A quadcopter's 30 g battery is strapped on its top deck. Something has to lie between them, so that the soft pack neither slides nor gets dented.

- The deck is flat and 15.2 wide here. Measured aft from the aircraft's centre, a window in the deck ends at -17 and a cable tie crosses at 29, standing 1.0 high.
- Four screw heads, 2.0 high and 3.8 across, stand at -25.8 and 33.9, 7.9 to each side. The battery may reach over them but must not touch.
- The strap is 10 wide, passes over the battery at 0, and is pulled tight by hand.
- A hard landing presses the pack down with 15 N.
- 2,000 a year, fitted by hand without tools.

The screw heads set the thickness. They stand 2.0 high, so a pad 3.0 thick holds the battery 1.0 above them and 2.0 above the cable tie. It hardly sinks: 15 N over 450 mm² is 0.03 MPa, which squeezes soft rubber by a few hundredths of a millimetre.

Rubber grips the pack's wrapping, so the strap needn't do all the work against sliding. I cut the pad from self-adhesive strip with a steel-rule die: one stroke, then peel and press on.

It is 12 wide, which leaves 1.6 of bare deck on each side for placing by eye. At 38 long it runs from -16 to 22, clear of the window and the tie, and reaches well past the strap on both sides, so the pack doesn't rock. The corners have a 2 radius, because square ones are where a stuck pad starts to peel.

CAD program (build123d, mm):

```python
"""Battery pad, lying on the deck at z = 0, with y pointing aft. The origin is the pad's own middle, 3 aft of the aircraft's centre."""

from build123d import *

HEAD_H = 2.0
MAT_L = 38.0
MAT_W = 12.0
MAT_T = HEAD_H + 1
MAT_R = 2.0

with BuildPart() as pad:
    with BuildSketch():
        RectangleRounded(MAT_W, MAT_L, MAT_R)
    extrude(amount=MAT_T)

result = pad.part
```
